Hinge, axle and hitch pins on a field machine must not turn in their plates, or they wear the holes. One small stop, the same for every pin, is needed beside each head.

- Datum: the flat on the pin's head, which faces the stop. The stop stands 0.4 mm away from it.
- The heads are 10 mm thick. Their flats are 18 to 25 mm long, depending on the pin.
- It is fixed to the steel plate on which the head bears.
- Worst load: a 35 mm wing hinge pin under 47 kN, dragged round by its bushes with about 125 N m. The corner of its flat then presses with about 10 kN.
- Pins are drawn out past the stop for repair.
- The machine needs 17, so 4,250 a year.

One shape for 17 places keeps the shop to a single flat: 16 x 36 mm, laser-cut from 9.53 mm S355 plate.

The long side faces the pin. At 36 mm it is longer than the longest flat, 25 mm, so the head's corners always meet a straight edge, even if the stop is welded a few millimetres off centre. With 0.4 mm of gap a pin can turn less than 3° before it is caught.

The thickness stays just below the 10 mm head, so the stop engages almost the whole flat and does not stand proud. The pin still slides out past it.

The 10 kN goes into the welds. The side toward the pin must stay free of weld, so one 36 mm run and two of 16 mm, with a 4 mm throat, bear about 37 MPa in plain shear. The corner presses 12.5 mm off the middle and about 5 mm above the plate, though, and this twist and tipping bring the worst end of a 16 mm run to about 110 MPa. That is still less than half of the 240 MPa or so that a fillet weld on S355 may bear. The 16 mm depth keeps the outer run away from the pin and gives the stop a base against tipping. Corners are rounded by 2 mm.

The part in CadQuery (millimetres):

```python
"""Pin keeper. It lies beside a flat of a pin's head, so that the pin turns neither in its fork nor with its nut.

Its side toward the pin is x = 0, and the flat is at x = -0.4. It is welded to the plate at z = 0, and rises from it toward -z.
"""

import cadquery as cq

PLATE_10 = 9.53
KEEPER = (16, 36)

result = (
    cq.Workplane("XY")
    .box(KEEPER[0], KEEPER[1], PLATE_10, centered=(False, True, False))
    .translate((0, 0, -PLATE_10))
    .edges("|Z")
    .fillet(2)
)
```
